On a welding positioner, each bearing pocket is bolted by a flange to a welded arm, and the gap between the two flanges has to be filled so that the pocket stands true. The flanges are 178 mm wide and 285 mm high. From their centre, three M16 bolts of class 12.9 lie at 0 and 60 mm to either side in each of two rows 117 mm above and below, and a 10 mm dowel passes at 76 mm across and 130 mm up, with its twin diagonally opposite. The bolts screw into the pocket's flange through 20 mm holes in the arm's, so the pocket can shift 2 mm each way. A cable window takes the middle, up to 55 mm above and below centre. The gap is about 4 mm, but differs in size and wedge at every pocket. Drive torque and weight put up to 16 kN on a row. There are four pockets in a cell and 30 cells a year.

No two gaps are alike, so the piece has to be cheap to cut and easy to grind to a measured wedge. One shim under each bolt row does that better than a full frame: it is small enough for any surface grinder, leaves the cable window free, and lets the two rows differ in thickness.

It is 176 x 50 mm, just inside the flange's edges. Its three bolts, tightened to about 130 kN each, press far harder than the load: with the 16 kN they put 406 kN on about 8,000 mm² of remaining face. That is 51 MPa against a yield strength of 235 MPa, so mild steel S235 serves.

The nominal thickness is 4 mm. A blank of that thickness could fill no larger gap, so it is cut from 6 mm plate and ground down. Three 17.5 mm holes pass the bolts. An 11 mm hole passes the dowel with 0.5 mm all round, so the flanges can be drilled and reamed through it once the pocket is aligned. The dowel is marked out from the bolts, not from the arm's flange, because the shim shifts with them; the shim is first centred on them, as its bolt holes leave it 0.75 mm of play each way. The pattern suits either row when the shim is turned by half a turn. The faces stay unpainted, as paint would spoil the ground size.

The part in CadQuery (millimetres):

```python
"""Pocket shim. One under each row of bolts. The pocket is shifted and shimmed until a test bar passes both seats of the station; only then are the flanges drilled and reamed for their dowels."""

import cadquery as cq

BOTH = (-1, 1)
SHIM_T = 4
CLEAR = {3: 3.4, 4: 4.5, 5: 5.5, 6: 6.6, 8: 9, 10: 11, 12: 13.5, 16: 17.5, 20: 22}


def grid(xs, ys):
    return [(x, y) for x in xs for y in ys]


def either(*sizes):
    """Each size to both sides."""
    return sorted({side * size for size in sizes for side in BOTH})


END_BOLTS = grid(either(60, 0), either(117))
END_DOWELS = [(-76, -130), (76, 130)]
END_SHIM = (176, 50)
DOWEL = (10, 40)


def shim(size, at, screw, screws, dowel, dowels):
    return (
        cq.Workplane("XY")
        .pushPoints([at])
        .rect(*size)
        .pushPoints(screws)
        .circle(CLEAR[screw] / 2)
        .pushPoints(dowels)
        .circle(CLEAR[dowel] / 2)
        .extrude(SHIM_T)
    )


row = [p for p in END_BOLTS if p[1] > 0]

result = shim(END_SHIM, (0, row[0][1]), 16, row, DOWEL[0], END_DOWELS[1:])
```
